Behind the hatch of a robotic mower, a cover must close the top of the body round the rear half of the stop key. Coordinates in mm: x from the middle, y rearward from the front axle, z up from the lawn.

- Hatch: its rear edge is at y = 456. Its top has a sloping border 9 wide and 4 high, which this cover continues.
- Body shell: the cover's edge meets it, on each side, along (106,440,290) (103,480,288) (90,503,287) (62,511,286) (30,513,286).
- Stop key: corners at (±70,465) and (±54,482). It moves down by 3 and must never bind.
- Lid below: two seats at (±84,478), z = 269, each with a 4.4 hole reached from underneath.
- A hand that misses the key may press with 20 N on the middle of the rear edge.
- Outdoors all year, hosed down.
- 3,000 a year.

This is a visible skin in the sun, so I mould it in ASA and paint it. The skin is 2.8 mm thick and thins to 2.4 mm at its edge, and the sloping border runs on from the hatch.

A gap of 0.8 mm is left to the hatch and all round the stop key, so that neither rubs when the parts vary a little.

Two bosses, 7.5 mm across and about 20 mm long, reach down to the lid's seats. They take thread-forming screws from below, so no screw shows on top and no water stands in a screw head.

Behind the key only a strip 30 mm wide is left, between bosses 168 mm apart. With 20 N in the middle it bends by 20 × 168/4 = 840 N·mm. As a flat strip its section modulus is 39 mm³, so the stress is about 21 MPa, roughly half of what ASA stands. It is a cover and not a handle.

The part in FreeCAD (millimetres):

```python
"""Rear panel."""

import math
import FreeCAD as App
import Part
from FreeCAD import Vector

DRAFT = 1
PILOT = 3.1
GAP = 0.8
PANEL = [(30, -146, 190), (58, -139, 193), (78, -118, 201), (87, -80, 217), (93, -30, 238), (97, 20, 258), (99, 62, 274), (100, 110, 285), (102, 200, 290), (105, 290, 291), (106, 370, 291),
         (106, 440, 290), (103, 480, 288), (90, 503, 287), (62, 511, 286), (30, 513, 286)]
SLOPE, SLOPE_AT, PANEL_BEVEL = 0.42, (-113, 205), 9
HATCH_REAR = 456
REAR_PANEL_SCREWS = [(s * 84, 478) for s in (1, -1)]
SEAT_Z = 269  # where the panel's bosses stand on the lid
STOP_PLAN = [(-56, 426, 4), (56, 426, 4), (70, 441, 4), (70, 465, 4), (54, 482, 4), (-54, 482, 4), (-70, 465, 4), (-70, 441, 4)]
UP = Vector(0, 0, 1)


def tan(degrees):
    return math.tan(math.radians(degrees))


def outline(points, z=0, inset=0):
    """A closed wire through the corners (x, y, radius) of a convex, anticlockwise plan, moved inward by inset."""
    corners = [Vector(x, y, z) for x, y, _ in points]
    arcs = []
    for k, corner in enumerate(corners):
        a = (corner - corners[k - 1]).normalize()
        b = (corners[(k + 1) % len(corners)] - corner).normalize()
        p = corner + UP.cross(a + b) * (inset / (1 + a.dot(b)))
        r, half = points[k][2] - inset, a.getAngle(b) / 2
        leg = r * math.tan(half)
        arcs.append((p - a * leg, p + (b - a).normalize() * (r * (1 / math.cos(half) - 1)), p + b * leg))
    edges = []
    for arc, after in zip(arcs, arcs[1:] + arcs[:1]):
        edges.append(Part.Arc(*arc).toShape())
        edges.append(Part.makeLine(arc[-1], after[0]))
    return Part.Wire(edges)


def post(x, y, d, z0, z1, draft=DRAFT):
    """A round boss or core, d across at its tip z1 and wider toward its root z0."""
    height = abs(z1 - z0)
    return Part.makeCone(d / 2 + height * tan(draft), d / 2, height, Vector(x, y, z0), Vector(0, 0, math.copysign(1, z1 - z0)))


def run(v):
    return math.hypot(v.x, v.y)


def slopes(points):
    """The way of a rail at each of its inner points, shortened where their steps are uneven."""
    steps = [b - a for a, b in zip(points, points[1:])]
    ways = []
    for a, b in zip(steps, steps[1:]):
        way = a * (1 / run(a)) + b * (1 / run(b))
        length = 2 * run(a) * run(b) / (run(a) + run(b))
        ways.append(way * (length / run(way)))
    return ways


def spline(points, ways):
    poles = [p + w * (side / 3) for p, w in zip(points, ways) for side in (-1, 1)][1:-1]
    last = len(points) - 1
    curve = Part.BSplineCurve()
    curve.buildFromPolesMultsKnots([points[0]] + poles + [points[-1]], [4] + [2] * (last - 1) + [4],
                                   [float(k) for k in range(last + 1)], False, 3)
    return curve.toShape()


def flipped(p):
    return Vector(-p.x, p.y, p.z)


def ring_ways(rail):
    points = [Vector(*p) for p in rail]
    return slopes([flipped(points[0])] + points + [flipped(points[-1])])


def moved(rail, out=0, up=0):
    """A half outline moved outward and up."""
    normals = [Vector(w.y, -w.x, 0).normalize() for w in ring_ways(rail)]
    return [(x + n.x * out, y + n.y * out, z + up) for (x, y, z), n in zip(rail, normals)]


def hull(rails):
    """A closed body through half outlines, capped across the first and the last."""
    def loop(rail):
        left, ways = [Vector(*p) for p in rail], ring_ways(rail)
        right = [flipped(p) for p in left]
        return [spline(left, ways), spline(right, [flipped(w) for w in ways]),
                Part.makeLine(left[0], right[0]), Part.makeLine(left[-1], right[-1])]

    loops = [loop(rail) for rail in rails]
    faces = [Part.makeRuledSurface(a, b) for one, other in zip(loops, loops[1:]) for a, b in zip(one, other)]
    faces += [Part.makeRuledSurface(end[0], end[1]) for end in (loops[0], loops[-1])]
    skin = Part.makeCompound(faces)
    skin.sewShape()
    body = Part.Solid(skin.Shells[0])
    if body.Volume < 0:
        body.reverse()
    return body


def heights(body, x, y):
    """Where a plumb line meets the body, from below."""
    line = Part.makeLine(Vector(x, y, 0), Vector(x, y, 400))
    return sorted(v.Z for v in body.common(line).Vertexes)


def blind(skin, x, y, z, d=PILOT):
    """A pilot hole from a boss's tip up to the skin that it hangs from."""
    depth = heights(skin, x, y)[0] - z - 0.6
    return post(x, y, d + 0.1 - depth * tan(1.1), z - 0.5, z + depth, 0.55)


def rooted(skin, x, y, d, tip, draft=DRAFT):
    """A boss from the middle of a sloping skin to its tip's height."""
    low, high = heights(skin, x, y)[:2]
    return post(x, y, d, (low + high) / 2, tip, draft)


def slope_z(y):
    return SLOPE_AT[1] + SLOPE * (y - SLOPE_AT[0])


def panel_skin():
    """All three top panels as one skin, with a bevel round its edge."""
    crest = [(x, y, slope_z(y) if k < 6 else z) for k, (x, y, z) in enumerate(moved(PANEL, -PANEL_BEVEL, 4))]
    return hull([crest, PANEL, moved(PANEL, 0.1, -2.4), moved(crest, 0, -2.8)])


def stop_opening():
    return Part.Face(outline(STOP_PLAN, 270, -GAP)).extrude(Vector(0, 0, 40))


def make_rear_panel():
    skin = panel_skin()
    panel = skin.cut(Part.makeBox(260, HATCH_REAR + GAP + 200, 160, Vector(-130, -200, 150)))
    panel = panel.cut(stop_opening())
    for x, y in REAR_PANEL_SCREWS:
        panel = panel.fuse(rooted(skin, x, y, 7.5, SEAT_Z))
        panel = panel.cut(blind(skin, x, y, SEAT_Z))
    return panel


result = make_rear_panel()
Part.show(result)
```
